A servo motor standing shaft down must drive a 96-tooth gear of module 2 at four to one, and the gear lies lower than the shaft reaches. Below the motor's face, the 19 mm shaft has its shoulder at 5 mm and its end at 45 mm, with a 6 mm key and an M6 thread in the end, while the gear's teeth run from 45 to 61 mm on 120 mm centres. The room for the pinion is 58 mm across and closes at 65 mm; it sees 20 N m at starts, up to 4,200 rpm, grease lubrication, and a yearly need of 300.

Four to one against 96 teeth gives 24, which makes the pinion 52 mm over its tips and leaves 3 mm of room all round. The difficulty is height: the teeth must sit beyond the end of the shaft.

So the piece is a 57 mm long sleeve. Its upper 40 mm grips the shaft, and its lower 18 mm carries the teeth. A 27 mm recess under the teeth takes the end washer and screw, and still leaves 8 mm of metal to the tooth roots. The recess floor is 0.5 mm beyond the shaft's end, so the washer clamps the pinion against the shoulder.

The key carries 20 / 0.0095 = 2,100 N, about 30 MPa on its side. Tempered 42CrMo4 is turned, broached and ground, then hobbed last on the finished bore, so the teeth run true to the shaft without a later quench. The teeth overlap the gear by 1 mm at both ends.

The part in FreeCAD (millimetres):

```python
"""Turret pinion. Its lower end is z = 0, 62 mm below the motor's face, and z runs up toward the motor."""

import math
import FreeCAD as App
import Part
from FreeCAD import Vector

MOTOR1_Z = 335
GEAR1_WIDE = 16
PINION1_Z = 273
MODULE1 = 2
PINION1_TEETH = 24
BACKLASH = 0.05                         # off each tooth


def polar(r, angle):
    return Vector(r * math.cos(math.radians(angle)), r * math.sin(math.radians(angle)), 0)


def section(profile):
    """Half of a round piece, as (r, z), to be revolved about z."""
    points = [Vector(r, 0, z) for r, z in profile]
    return Part.Face(Part.makePolygon(points + points[:1]))


def gear_outline(module, teeth):
    """Involute teeth of 20 degrees, the first one on +x."""
    pitch_r, angle = module * teeth / 2, math.radians(20)
    base, tip, root = pitch_r * math.cos(angle), pitch_r + module, pitch_r - 1.25 * module

    def involute(a):
        return math.tan(a) - a

    def half(r):
        return math.degrees((math.pi * module / 2 - BACKLASH) / (2 * pitch_r) + involute(angle) - involute(math.acos(min(base / r, 1))))

    start = max(base, root + 0.3 * module)
    middle = (start + tip) / 2
    toe = half(start) + math.degrees(0.2 * module / root)
    edges = []
    for k in range(teeth):
        at = 360 * k / teeth
        a = polar(root, at - toe)
        b = polar(start, at - half(start))
        c = polar(tip, at - half(tip))
        d = polar(tip, at + half(tip))
        e = polar(start, at + half(start))
        f = polar(root, at + toe)
        edges += [
            Part.LineSegment(a, b).toShape(),
            Part.Arc(b, polar(middle, at - half(middle)), c).toShape(),
            Part.Arc(c, polar(tip, at), d).toShape(),
            Part.Arc(d, polar(middle, at + half(middle)), e).toShape(),
            Part.LineSegment(e, f).toShape(),
            Part.LineSegment(f, polar(root, at + 360 / teeth - toe)).toShape(),
        ]
    return Part.Face(Part.Wire(edges))


SHAFT_SHOULDER = 5
SHAFT_D = 19
SHAFT_LONG = 45
KEY = 6
KEY_TOP = SHAFT_D / 2 + 2.5
KEYWAY_TOP = KEY_TOP + 0.3

PINION1_LONG, PINION1_WIDE = MOTOR1_Z - SHAFT_SHOULDER - PINION1_Z, GEAR1_WIDE + 2
PINION1_SEAT = MOTOR1_Z - SHAFT_LONG - 0.5 - PINION1_Z

rim = MODULE1 * (PINION1_TEETH / 2 - 1.6)
PINION1_PROFILE = [(13.5, 0), (rim, 0), (rim, PINION1_WIDE), (17, PINION1_WIDE), (17, PINION1_LONG - 1), (16, PINION1_LONG),
                   (SHAFT_D / 2 + 0.5, PINION1_LONG), (SHAFT_D / 2, PINION1_LONG - 0.5), (SHAFT_D / 2, PINION1_SEAT), (13.5, PINION1_SEAT)]

gear = section(PINION1_PROFILE).revolve(Vector(0, 0, 0), Vector(0, 0, 1), 360)
keyway = Part.makeBox(KEYWAY_TOP, KEY, 101, Vector(0, -KEY / 2, -1))
gear = gear.cut(keyway)

ring = gear_outline(MODULE1, PINION1_TEETH).extrude(Vector(0, 0, PINION1_WIDE))
ring = ring.cut(Part.makeCylinder(rim - 0.5, PINION1_WIDE + 2, Vector(0, 0, -1)))

result = gear.fuse(ring).removeSplitter()
Part.show(result)
```
